- A forklift's lifting ram pushes up a crosshead, and over each end of it a leaf chain turns back down to the carriage. This part is the wheel under the chain.
- Datum: the crosshead's side face. The bearing, 62 outside × 17 wide, lies from 4 to 21 mm off it.
- The chain is LH1023, with plates 15 high. Its middle runs 12.5 off the datum.
- Both strands hang 47.5 mm from the axis, measured to mid-plate, as the anchors are 95 apart.
- Axial room: 0 to 25.
- Load at the hydraulic limit: 7.3 kN in each strand, 14.5 kN on the bearing. It turns slowly, back and forth, with greased chain.
- Yearly need: 200.

Plate edges roll on the groove's floor under 7.3 kN, so I want a hard-wearing steel: 42CrMo4, turned from heat-treated bar and blackened.

The groove's floor follows from the chain: 2 × 47.5 − 15 = 80 mm diameter. The groove runs from 4 to 21, exactly over the bearing, so the pull passes through the bearing's middle and doesn't tilt the wheel. Flanges 3 mm thick rise to 102 diameter and guide the chain along half its plate height and more.

The bearing seat is 62 N7, a press fit, since the outer ring turns with the load fixed in direction. A lip with a 54 mm opening stops the ring at 4. Between seat and groove 9 mm of steel remain.

Seat and groove are cut in one chucking, so they run true to each other. The wheel occupies 1 to 24, a millimetre clear at each side.

The model, in FreeCAD:

```python
"""Chain sheave."""

import FreeCAD as App
import Part
from FreeCAD import Vector

STUB_BEARING = (25, 62, 17)
STUB_COLLAR = 4
CHAIN_R = 47.5
CHAIN_H = 15


def oblong(u0, u1, v0, v1):
    return [(u0, v0), (u1, v0), (u1, v1), (u0, v1)]


def turned(profile):
    """Revolves a profile in (r, z)."""
    points = [Vector(r, 0, z) for r, z in profile]
    face = Part.Face(Part.makePolygon(points + points[:1]))
    return face.revolve(Vector(0, 0, 0), Vector(0, 0, 1), 360)


def groove(d, start, width):
    return turned(oblong(d / 2, d, start, start + width))


SHEAVE_BORE = (STUB_BEARING[1] - 0.03) / 2  # N7
SHEAVE_PROFILE = [(27, 1), (50.5, 1), (51, 1.5), (51, 23.5), (50.5, 24), (SHEAVE_BORE + 0.8, 24), (SHEAVE_BORE, 23.2), (SHEAVE_BORE, STUB_COLLAR), (27, STUB_COLLAR)]
SHEAVE_GROOVE = (2 * CHAIN_R - CHAIN_H, STUB_COLLAR, STUB_BEARING[2])  # for leaf chain LH1023, ISO 4347

result = turned(SHEAVE_PROFILE).cut(groove(*SHEAVE_GROOVE))
Part.show(result)
```
